A splayed landing leg has to be held under a quadcopter's flat lower plate. The datum is the point where the leg's axis meets the plate's underside. The leg is a 20 mm tube that leans 20° from upright, outward as it goes down. Its upper end stops 14 mm from the datum, measured along the leg, and it has a 3.1 mm hole in its outward side at 32 mm. M4 screws come down through the plate at 15 mm inward, ±5 mm sideways, and at 4 mm outward, ±11 mm sideways. A battery cage stands 30 mm inward. In a hard landing the leg pushes with about 1.3 kN both along its axis and across it, in the plane of the splay. This joint stays together for good; wet grass and mud are normal. Make it for 400 a year.

The leg's thrust must reach a thin plate squarely, so the part is a block with its top face cut 20° off square to the leg's bore. I mill it from 6061-T6 from below, then face and tap it on an angle plate.

The block is 33 × 32 mm in section, enough to surround the four M4 threads, which are 8.2 mm deep. Below it a round spigot, 25 mm across, runs to 46 mm from the datum. Its bore is 20.2 mm, for a 0.1 mm glue line, and holds 32 mm of leg. The wall is 2.4 mm.

A 14 mm hole goes on through the top. It saves weight and leaves a shoulder on which the leg's end bears. A 3.1 mm cross hole meets the leg's own, so that a blind rivet backs up the glue.

The model, in CadQuery:

```python
"""Leg socket. The origin is the datum; z points up along the leg, 20° off upright, and x points outward, square to the leg."""

import math
import cadquery as cq

LEG_D = 20
LEG_SEAT = LEG_D + 0.2
PITCH = {2.5: 0.45, 3: 0.5, 4: 0.7, 6: 1.0}  # ISO coarse threads
DRILL_POINT = 140
SPLAY = 20
SHOE_X, SHOE_W, SHOE_T, SHOE_D, SHOE_L, SHOE_FLOOR, SHOE_RIVET_Z, SHOE_THREAD = (-20, 13), 32, 16, 25, 46, 14, -32, 8.2
SHOE_BORE = 14
RIVET_HOLE = 3.1
SHOE_BOLTS = [(-15, -5), (-15, 5), (4, -11), (4, 11)]

slope = math.radians(SPLAY)
SHOE_TOP = cq.Plane(
    origin=(0, 0, 0),
    xDir=(math.cos(slope), 0, -math.sin(slope)),
    normal=(math.sin(slope), 0, math.cos(slope)),
)


def spin_z(*corners):
    """Revolves a half section of (r, z) about z."""
    return cq.Workplane("XZ").polyline(corners).close().revolve(360, (0, 0, 0), (0, 1, 0))


def tap(m, depth):
    """A blind thread, with the tap drill's run-on under it."""
    r = (m - PITCH[m]) / 2
    end = depth + 2 * PITCH[m]
    point = r / math.tan(math.radians(DRILL_POINT / 2))
    return spin_z((0, 0), (m / 2, 0), (m / 2, -depth), (r, -depth), (r, -end), (0, -end - point))


socket = (
    cq.Workplane("XZ")
    .polyline([
        (SHOE_X[0], -SHOE_T),
        (SHOE_X[1], -SHOE_T),
        (SHOE_X[1], -SHOE_X[1] * math.tan(slope)),
        (SHOE_X[0], -SHOE_X[0] * math.tan(slope)),
    ])
    .close()
    .extrude(SHOE_W / 2, both=True)
    .edges("|Z")
    .fillet(4)
)
socket = socket.union(cq.Workplane("XY", origin=(0, 0, -SHOE_T)).circle(SHOE_D / 2).extrude(-(SHOE_L - SHOE_T)))
socket = socket.cut(
    spin_z(
        (0, -SHOE_L),
        (LEG_SEAT / 2 + 0.5, -SHOE_L),
        (LEG_SEAT / 2, 0.5 - SHOE_L),
        (LEG_SEAT / 2, -SHOE_FLOOR),
        (0, -SHOE_FLOOR),
    )
)

thread = tap(4, SHOE_THREAD).solids().val()
socket = socket.cut(
    cq.Workplane(SHOE_TOP).pushPoints(SHOE_BOLTS).eachpoint(lambda place: thread.moved(place), True)
)
socket = socket.cut(cq.Workplane("YZ", origin=(SHOE_D / 2, 0, SHOE_RIVET_Z)).circle(RIVET_HOLE / 2).extrude(-6))
socket = socket.cut(cq.Workplane("XY", origin=(0, 0, -SHOE_L)).circle(SHOE_BORE / 2).extrude(SHOE_L + SHOE_T))

result = socket
```
